- Job: carry one side of a robot's elbow in a ball bearing, and let the arm's wires pass through the joint.
- Datum: its seat on the upper arm's cheek, a flat ring from a 59 mm bore out to a 74 mm recess, in cast aluminium that may be tapped. The cheek's inner face is 18 mm inward.
- The bearing has a 40 mm bore and lies from 27 to 34 mm inward. Its inner ring must be free to slide along the part.
- A rubber lip seal for a 40 mm shaft runs from 19.5 to 26.5 mm inward.
- Wires and their plastic guide need a clear way of at least 30 mm. The guide is fixed on the outer face.
- Load: 600 N across the bearing. The joint swings at up to 520°/s, with coolant outside the seal.
- It goes in, and must come out again, from outside only.
- 6,000 a year.

A seal lip with grit beside it wears soft metal, so this is C45 steel: turned, induction hardened, and ground where seal and bearing run.

The journal is 39.99 mm across, a hair under the bearing's bore, so the inner ring can float. It starts level with the cheek's inner face and ends flush with the bearing. A 33 mm bore leaves a wall of 3.5 mm. With 600 N acting 12.5 mm from the shoulder, bending there is about 2 MPa, so room for the wires can decide the bore.

Toward the outside the part widens to fill the cheek's 59 mm bore. It is hollowed to 52 mm there, so the wires can spread before they turn. A web of 4 mm joins the two diameters.

The flange is 73 mm across, with eight M3 clearance holes on a 66 mm circle. Two tapped M3 holes on the same circle hold the wires' guide. Longer screws in them push the stub out for service.

CAD program (FreeCAD, mm):

```python
"""J3 hollow stub."""

import math
import FreeCAD as App
import Part
from FreeCAD import Vector

CLEAR = {2: 2.4, 2.5: 2.9, 3: 3.4, 4: 4.5, 5: 5.5, 6: 6.6, 8: 9, 10: 11}
WIDE_FIT = 0.07
SLIP = 0.01


def polar(r, angle, at=(0, 0)):
    return at[0] + r * math.cos(math.radians(angle)), at[1] + r * math.sin(math.radians(angle))


def ring(d, n, first=0, at=(0, 0)):
    return [polar(d / 2, first + 360 * k / n, at) for k in range(n)]


def turned(*profile):
    """A solid of revolution about z through (radius, z) corners."""
    points = [Vector(r, 0, z) for r, z in profile]
    face = Part.Face(Part.makePolygon(points + points[:1]))
    return face.revolve(Vector(0, 0, 0), Vector(0, 0, 1), 360)


fork_end, seat, spigot, flange, thick, pcd, m, tube = 59, 78, 59, 73, 3.5, 66, 3, 40
FORK_GAP, RING_WIDTH = 1, 7  # the gap lies between machined faces
STUB_SCREWS = 8
SEAL_DEEP = RING_WIDTH + 1


def stepped(z, steps, way=1, lead=0.4):
    """The corners of an outside (way 1) or a bore (way -1) through steps (diameter, up to z), with a lead-in on each proud edge."""
    corners = []
    for k, (d, top) in enumerate(steps):
        low, high = (not 0 <= n < len(steps) or way * (d - steps[n][0]) > 0 for n in (k - 1, k + 1))
        corners += [(d / 2 - way * lead, z), (d / 2, z + lead)] if low else [(d / 2, z)]
        corners += [(d / 2, top - lead), (d / 2 - way * lead, top)] if high else [(d / 2, top)]
        z = top
    return corners


end, cheek_face = fork_end - seat - SEAL_DEEP - RING_WIDTH, fork_end + FORK_GAP - seat
outside = stepped(end, [(tube - SLIP, cheek_face), (spigot - WIDE_FIT, 0), (flange, thick)], lead=0.8)
inside = stepped(end, [(tube - 7, cheek_face + 4), (spigot - 7, thick)], -1, 1)
stub = turned(*outside, *inside[::-1])

flange_holes = [Part.makeCylinder(CLEAR[m] / 2, thick, Vector(x, y, 0))
                for x, y in ring(pcd, STUB_SCREWS, 180 / STUB_SCREWS)]

# They hold the stub's liner; two longer screws push the stub out by them.
jacking_taps = [Part.makeCylinder(m / 2, thick, Vector(x, y, 0))  # the thread at its major diameter
                for x, y in ring(pcd, 2)]

result = stub.cut(flange_holes + jacking_taps)
Part.show(result)
```
